Design the rigid end of a gripper finger. It carries a rubber pad and is held upright by two links. Datum: the inner pivot, mid-width; x points away from the work, y up.

- Pivots at (0, 0) and (10, −2) mm, on 1.995 mm shafts that must turn with the part and push out for service
- Link forks: 12.3 mm wide, with a 0.1 mm shim on each side of the part; floors 9.6 mm from the inner pivot and 6.2 mm from the outer
- Links swing from 31.6° toward the work to 18.7° away
- Pad: rubber cap 18 x 18 x 8 mm, gripping face at x −8, from y 8.5 to 26.5; a 3 mm tail runs down to y −7 and needs backing; the cap is glued on, but the tail can stay unbonded
- Load at the pad's middle: 15 N, or 76 N in a jam
- Quantity: 1,000 a year

The part is one flat profile, 12 mm wide, which leaves 0.05 mm a side beyond the shims. It is milled from 7075 and both pivot holes are reamed in the same set-up, so the pad stays square to the links.

A 3 mm blade rises inside the rubber cap, with 3.2 mm of rubber on the gripping side. A 5 mm blend joins it to the foot. The load's lever to the end of the blend is 9.7 mm, so a jam gives 76 × 9.7 / 18 = 41 MPa.

The foot has a radius of 3.3 mm round the pivot line and swings free of both fork floors. Below it a 2 mm heel backs the pad's tail down to y −7.

A set screw from each end of the foot locks the shafts, 3.5 mm off the middle plane. Loosened, they let the shafts push out. The pad's tail covers the inner screw, so it stays unbonded there and bends aside for the key. The part is anodised.

The model, in FreeCAD:

```python
"""Fingertip."""

from math import hypot

import FreeCAD as App
import Part
from FreeCAD import Vector

PIVOT_STEP = (10, -2)  # from each inner pivot to the outer one
PAD_REACH = 8  # from the inner tip pivot to the gripping face
LEAD_IN = 0.3
EDGE_BREAK = 0.3
PIN_SLIP_D = 2.02
SET_D = 1.6
TIP_SET_Z = 3.5
TIP_WIDTH, FOOT_RADIUS = 12, 3.3
BLADE_THICK, BLADE_BLEND, BLADE_EDGE = 3, 5, 0.6
BLADE_TOP = 24.5
HEEL_DROP, HEEL_THICK, HEEL_BLEND = 7, 2, 2.1
PAD_FACE = 3.2
BLADE_X = PAD_FACE - PAD_REACH


def seat(x, y, d, depth, lead_in=LEAD_IN):
    """Pin hole centred on XY, with a lead-in at the top and the bottom face."""
    cutters = [Part.makeCylinder(d / 2, depth, Vector(x, y, -depth / 2))]
    for way in (1, -1):
        cutters.append(
            Part.makeCone(d / 2 + lead_in, d / 2, lead_in, Vector(x, y, way * depth / 2), Vector(0, 0, -way))
        )
    return cutters


def nearest(edges, x, y):
    return min(edges, key=lambda e: e.CenterOfMass.distanceToPoint(Vector(x, y, 0)))


def end_edges(part):
    return [e for e in part.Edges if abs(abs(e.CenterOfMass.z) - TIP_WIDTH / 2) < 1e-4]


def foot_side(x, way):
    """Point at x on the upper (way 1) or lower (way -1) straight side of the foot."""
    y = (PIVOT_STEP[1] * x + way * FOOT_RADIUS * hypot(*PIVOT_STEP)) / PIVOT_STEP[0]
    return Vector(x, y, 0)


pivot = Vector(*PIVOT_STEP, 0)
along = pivot / hypot(*PIVOT_STEP)
across = Vector(-along.y, along.x, 0)
foot_top = pivot + across * FOOT_RADIUS
foot_bottom = pivot - across * FOOT_RADIUS

sides = Part.makePolygon([
    foot_top,
    foot_side(BLADE_X + BLADE_THICK, 1),
    Vector(BLADE_X + BLADE_THICK, BLADE_TOP, 0),
    Vector(BLADE_X, BLADE_TOP, 0),
    Vector(BLADE_X, -HEEL_DROP, 0),
    Vector(BLADE_X + HEEL_THICK, -HEEL_DROP, 0),
    foot_side(BLADE_X + HEEL_THICK, -1),
    foot_bottom,
])
foot_end = Part.Arc(foot_bottom, pivot + along * FOOT_RADIUS, foot_top).toShape()
outline = Part.Face(Part.Wire(sides.Edges + [foot_end]))
outline.translate(Vector(0, 0, -TIP_WIDTH / 2))
tip = outline.extrude(Vector(0, 0, TIP_WIDTH))

tip = tip.makeFillet(BLADE_BLEND, [nearest(tip.Edges, BLADE_X + BLADE_THICK, FOOT_RADIUS)])
tip = tip.makeFillet(HEEL_BLEND, [nearest(tip.Edges, BLADE_X + HEEL_THICK, -FOOT_RADIUS)])
corners = [
    e
    for e in tip.Edges
    if abs(e.CenterOfMass.z) < 1e-4
    and (abs(e.CenterOfMass.y - BLADE_TOP) < 1e-4 or abs(e.CenterOfMass.y + HEEL_DROP) < 1e-4)
]
tip = tip.makeFillet(BLADE_EDGE, corners)
tip = tip.makeChamfer(EDGE_BREAK, end_edges(tip))

for x, y in [(0, 0), PIVOT_STEP]:
    for cutter in seat(x, y, PIN_SLIP_D, TIP_WIDTH):
        tip = tip.cut(cutter)
tip = tip.cut(Part.makeCylinder(SET_D / 2, PAD_REACH, Vector(*PIVOT_STEP, TIP_SET_Z), Vector(1, 0, 0)))
tip = tip.cut(Part.makeCylinder(SET_D / 2, PAD_REACH, Vector(0, 0, TIP_SET_Z), Vector(-1, 0, 0)))

result = tip
Part.show(result)
```
